A guide arm folds down over loose polyester strap, and its free end must push the strap aside, not catch or cut it. The arm is a 50.8 mm square steel tube; take the top edge of its open end as datum. Two M6 threads lie on the centre line of its top face, 22 and 48 mm back from the end. A 3 mm aluminium guard lies on each side of the tube, from 10 to 90 mm below its top, and reaches 6 mm past its end. Your part should stand at least 40 mm above the tube and hang at least 35 mm down in front of its end. It must be no wider than the tube. The end moves at up to 2.3 m/s close to thin-walled cans, and strap slides over it at 0.6 m/s. Keep it under 300 g, because the arm's motor lifts it at 1.4 m. 24 a year.

Strap slides on this part and cans stand near it, so I choose acetal: slippery, tough and softer than the tube. At two dozen a year it is milled from 38 mm plate, and it weighs about 225 g.

It is one block in the shape of a hook. A 28 mm thick foot lies on the tube and takes both screws. The nose rises 48 mm above the tube and hangs 40 mm down in front of it. Its two outer corners are rounded to 16 mm, so a strap slides off them. Strap that crosses the arm also runs over the edges along its two sides, and would catch on them if they were square, so they are rounded to 3 mm all round the nose. The same cutter runs on round the foot, which keeps a flat 32 mm wide on the tube.

The nose stands 7 mm clear of the tube's end. That leaves room for a 6.5 mm radius in the inner corner, where a knock would otherwise start a crack, and the tube's sharp edge still lies on the flat. The nose also clears the ends of the side guards by 1 mm, widening to 4 mm at its rounded edges, and they keep crossing strap out of the gap. The holes are 6.6 mm; large washers spread the screws' load on the plastic.

The model, in FreeCAD:

```python
"""Arm tip. Sits on the end of the arm's tube and turns the straps aside.

The top edge of the tube's end is x = 0, y = 0; X points out of the tube, Y up, and z = 0 is the tip's own side.
CORE_TO and TIP_SCREWS are the tube's end and its two threads, counted from the arm's pivot.
"""

import FreeCAD as App
import Part
from FreeCAD import Vector

CLEAR = {4: 4.5, 5: 5.5, 6: 6.6, 8: 9, 10: 11, 12: 13.5, 16: 17.5, 20: 22}
CORE_TO = 1440
TIP_W, TIP_H, TIP_SCREWS = 38, 48, [1392, 1418]


def outline(*points):
    """A polygon face in the XY plane."""
    return Part.Face(Part.makePolygon([Vector(x, y, 0) for x, y in points + points[:1]]))


shape = outline((-60, 0), (7, 0), (7, -40), (33, -40), (33, TIP_H), (-3, TIP_H), (-3, TIP_H - 20), (-60, TIP_H - 20))
tip = shape.extrude(Vector(0, 0, TIP_W))

# upright edges have their centres at half the width
upright = [e for e in tip.Edges if abs(e.CenterOfMass.z - TIP_W / 2) < 0.01]
tip = tip.makeFillet(6.5, [e for e in upright if -10 < e.CenterOfMass.x < 10])
upright = [e for e in tip.Edges if abs(e.CenterOfMass.z - TIP_W / 2) < 0.01]
tip = tip.makeFillet(16, [e for e in upright if e.CenterOfMass.x > 33 - 0.01])

# strap crosses the arm over both sides
tip = tip.makeFillet(3, [e for e in tip.Edges if e.CenterOfMass.z < 0.01 or e.CenterOfMass.z > TIP_W - 0.01])

for s in TIP_SCREWS:
    tip = tip.cut(Part.makeCylinder(CLEAR[6] / 2, TIP_H - 20, Vector(s - CORE_TO, 0, TIP_W / 2), Vector(0, 1, 0)))

result = tip
Part.show(result)
```
